- Closes the driven end of a belt-driven travel module and carries its pulley.
- Datum: middle of the pulley, whose axis is z (up); x points outward along the module, y toward the carriage.
- Pulley: 82 mm over its flanges, 80 mm wide, with a 5 mm hub below. Its shaft runs in two 25 × 47 × 12 mm bearings. The belt leaves toward −x.
- Module profile: ends at x = −50 mm, with four M6 threads at y = ±30, z = ±94 mm. Its back lies at y = −50 mm.
- Gearbox flange: on top at z = 100 mm, with a 47 mm spigot 12 mm long and four M6 screws on an 80 mm square.
- Two shock absorbers, M33 × 1.5, point toward −x at y = 63, z = ±23 mm. Together they push outward with up to 10.8 kN.
- The belt drives with up to 1,800 N.
- Needed: 12 a year.

Pulley, absorbers and gearbox all have to keep their places relative to one another, so one block of 6061-T6 holds them. It is milled from both ends, and bored from above and below.

A window 88 × 90 mm and 95 mm deep leaves 3 mm beside the pulley's flanges. The two 47 mm seats lie above and below it. They are too far apart for one boring head, so the second is clocked to the first. The upper seat also centres the gearbox flange, and a circlip holds the lower bearing.

The absorbers' axes lie 13 mm outside the block's 50 mm face. A boss 35 mm high surrounds them and leaves 5.5 mm of metal outside the thread.

In a crash the block tips about its back edge: 10.8 kN × 113 mm puts 7.2 kN on each of the two outer M6 screws, or 360 MPa. They run right through the block.

CAD program (build123d, mm):

```python
"""End block."""

from typing import NamedTuple
from build123d import *

TUBE = 203.2
PAD_T = 9.53
TOOTH_H, TOOTH_TIP, TOOTH_ROOT, TOOTH_PLAY = 2.5, 5, 7.2, 0.1
BUFFER_D, BUFFER_PITCH, BUFFER_THREAD_L = 33, 1.5, 50  # hydraulic, M33 x 1.5, and the length tapped for it
MODULE_Y = TUBE / 2 + PAD_T
MODULE_H = 200
MODULE_BASE = 26
END_BLOCK, WINDOW_W, WINDOW_H, WINDOW_DEPTH = 100, 88, 90, 95
PULLEY_Y = MODULE_Y + END_BLOCK / 2
TRAVEL_PULLEY_W = 80
PULLEY_HUB = 5
TABLE_T = 39
BUFFER_BOSS_H, BUFFER_BOSS_W, BUFFER_BOSS_R, BUFFER_SPACING = 35, 100, 10, 46  # a boss on each end block holds two shock absorbers
BEARING_OD = 47
BEARING_W = 12
CIRCLIP_D = 49.5
CIRCLIP_GROOVE = 1.85
LEAD_IN = 0.5
FLANGE_SCREW_PITCH = 80


class Guide(NamedTuple):
    """A size of ball rail with its runner block."""
    width: float
    height: float
    screw: int
    sink: float
    top: float
    block_w: float
    block_l: float
    steel_l: float
    along: float
    across: float
    thread: int
    deep: float


RAIL_25 = Guide(23, 22, 6, 9, 40, 48, 104.6, 78.6, 50, 35, 6, 8)
TABLE_Y = MODULE_Y + MODULE_BASE + RAIL_25.top
CARRIAGE_Y = TABLE_Y + TABLE_T
CARRIAGE_T = 16
THREAD_PITCH = {3: 0.5, 4: 0.7, 5: 0.8, 6: 1, 8: 1.25, 10: 1.5, 12: 1.75, 16: 2}
CLEARANCE = {3: 3.4, 4: 4.5, 5: 5.5, 6: 6.6, 8: 9, 10: 11, 16: 17.5}
COUNTERBORE = {4: 8, 5: 9.5, 6: 11, 8: 14}
SIDES = {"+X": (1, 0, 0), "-X": (-1, 0, 0), "+Y": (0, 1, 0), "-Y": (0, -1, 0), "+Z": (0, 0, 1), "-Z": (0, 0, -1)}


class Holes(NamedTuple):
    """A line of a hole chart. They start in the face that looks to side and lies at level; points are (y, z), (x, z) or (x, y)."""
    kind: str  # drilled, tapped, reamed, bored, countersunk, grooved or toothed
    side: str
    level: float
    points: list
    d: float
    depth: float
    through: bool = False
    sink_d: float = 0
    sink: float = 0
    pitch: float = 0
    spare: float = 1  # a blind hole is drilled so much deeper than it is reamed

    @property
    def pilot(self):
        """Diameter and depth of the drilling under a thread or a reamed hole."""
        if self.kind == "tapped":
            return round(self.d - self.pitch + 0.01, 1), self.depth + 3 * self.pitch * (not self.through)
        return self.d - (0.3 if self.d <= 13 else 0.5), self.depth + self.spare * (not self.through)

    def at(self, down=0, frame=Location()):
        """The holes' mouths, or places so far down in them, with z pointing out."""
        return seats(self.side, self.level - down * sum(SIDES[self.side]), self.points, frame)

    def seats(self, frame=Location(), above=0):
        """Where the heads of their screws bear."""
        return self.at(self.sink - above, frame)

    def exits(self, frame=Location()):
        """Their far ends, with z pointing out there."""
        return [at * Rot(180, 0, 0) for at in self.at(self.depth, frame)]


def seats(side, level, points, frame=Location()):
    spot = {"X": lambda a, b: (level, a, b), "Y": lambda a, b: (a, level, b), "Z": lambda a, b: (a, b, level)}[side[1]]
    return [frame * Plane(spot(*p), x_dir=(0, 1, 0) if side[1] == "X" else (1, 0, 0), z_dir=SIDES[side]).location for p in points]


def tapped(side, level, points, m, depth, through=False, pitch=0):
    return Holes("tapped", side, level, points, m, depth, through, pitch=pitch or THREAD_PITCH[m])


def clearance(side, level, points, m, depth, sink=0):
    return Holes("drilled", side, level, points, CLEARANCE[m], depth, True, COUNTERBORE[m] if sink else 0, sink)


def drilled(side, level, points, d, depth, through=True):
    return Holes("drilled", side, level, points, d, depth, through)


def bored(side, level, points, d, depth, through=False):
    return Holes("bored", side, level, points, d, depth, through)


def buffer_holes(axis, face, length, points):
    """Shock absorbers are screwed in from behind by a slotted tube key, with thread lock, and their buttons are gauged from the face."""
    return {"buffers": tapped("-" + axis, face, points, BUFFER_D, BUFFER_THREAD_L, True, BUFFER_PITCH), "buffer ways": drilled("+" + axis, face + length, points, BUFFER_D + 1, length - BUFFER_THREAD_L, False)}


def grid(a, b, centre=(0, 0)):
    """The corners of a rectangle a by b; two points if one side is 0."""
    return sorted({(centre[0] + i * a / 2, centre[1] + j * b / 2) for i in (-1, 1) for j in (-1, 1)})


def hole_room(h):
    """The room that one hole takes, below z = 0."""
    if h.kind == "toothed":
        with BuildPart() as room:
            with BuildSketch(Plane.YZ):
                Polygon(*tooth_gap(TOOTH_PLAY), align=None)
            extrude(amount=h.d / 2, both=True)
        return room.part
    mouth = [(h.d, 0)]
    if h.sink:
        mouth = [(h.sink_d, 0), (h.sink_d, -h.sink), (h.d, -h.sink)]
    elif h.kind == "countersunk":
        mouth = [(h.sink_d, 0), (h.d, (h.d - h.sink_d) / 2)]
    elif h.kind in ("reamed", "bored"):
        mouth = [(h.d + 2 * LEAD_IN, 0), (h.d, -LEAD_IN)]
    floor = [(0, -h.depth)]
    if h.kind in ("tapped", "reamed") and not h.through:
        floor = [(h.pilot[0], -h.depth), (h.pilot[0], -h.pilot[1]), (0, -h.pilot[1])]
    with BuildPart() as room:
        revolve(turned([(0, 0), *mouth, (h.d, -h.depth), *floor]), Axis.Z)
    return room.part


def drill(chart):
    """Cuts a hole chart into the part that is being built."""
    if chart:
        add([at * room for h in chart.values() for room in [hole_room(h)] for at in h.at()], mode=Mode.SUBTRACT)


def turned(outline):
    """The half section of a turned piece, from (diameter, z) corners."""
    with BuildSketch(Plane.XZ) as section:
        with BuildLine():
            Polyline(*[(d / 2, z) for d, z in outline], close=True)
        make_face()
    return section.sketch


PORTS = grid(60, 188)  # the screws of an end block, about its pulley
LOWER_BEARING_Z = -TRAVEL_PULLEY_W / 2 - PULLEY_HUB - BEARING_W
BUFFER_Y = CARRIAGE_Y + CARRIAGE_T / 2 - PULLEY_Y
BLOCK_FIXING = {"screws": clearance("+X", END_BLOCK / 2, PORTS, 6, END_BLOCK / 2), "screws, inner half": clearance("-X", -END_BLOCK / 2, PORTS, 6, END_BLOCK / 2)}
END_BLOCK_HOLES = {
    "upper bearing": bored("+Z", MODULE_H / 2, [(0, 0)], BEARING_OD, (MODULE_H - WINDOW_H) / 2, True),
    "lower bearing": bored("-Z", -MODULE_H / 2, [(0, 0)], BEARING_OD, (MODULE_H - WINDOW_H) / 2, True),
    "circlip": Holes("grooved", "-Z", LOWER_BEARING_Z - CIRCLIP_GROOVE, [(0, 0)], CIRCLIP_D, CIRCLIP_GROOVE),
    "flange": tapped("+Z", MODULE_H / 2, grid(FLANGE_SCREW_PITCH, FLANGE_SCREW_PITCH), 6, 15),
    **BLOCK_FIXING,
    **buffer_holes("X", -END_BLOCK / 2, END_BLOCK, grid(0, BUFFER_SPACING, (BUFFER_Y, 0))),
}


def pulley_housing(side):
    """The shock absorbers' boss stands on this side of y, toward the carriage."""
    with BuildSketch(Plane.YZ) as outline:
        RectangleRounded(END_BLOCK, MODULE_H, 2)
        with Locations((side * END_BLOCK / 2, 0)):
            Rectangle(2 * BUFFER_BOSS_H, BUFFER_BOSS_W)
        fillet(outline.vertices().filter_by_position(Axis.Y, -BUFFER_BOSS_W / 2, BUFFER_BOSS_W / 2), BUFFER_BOSS_R)
    extrude(outline.sketch, amount=END_BLOCK / 2, both=True)
    with BuildSketch(Plane.YZ.offset(-END_BLOCK / 2)) as window:  # room for pulley and belt
        RectangleRounded(WINDOW_W, WINDOW_H, 10)
    extrude(window.sketch, amount=WINDOW_DEPTH, mode=Mode.SUBTRACT)


def tooth_gap(play):
    """The outline of a gap for one belt tooth, sunk toward -y from the land."""
    return [(-TOOTH_ROOT / 2 - play, 1), (-TOOTH_ROOT / 2 - play, 0), (-TOOTH_TIP / 2 - play, -TOOTH_H - play), (TOOTH_TIP / 2 + play, -TOOTH_H - play), (TOOTH_ROOT / 2 + play, 0), (TOOTH_ROOT / 2 + play, 1)]


with BuildPart() as housing:
    pulley_housing(1)
    drill(END_BLOCK_HOLES)

result = housing.part
```
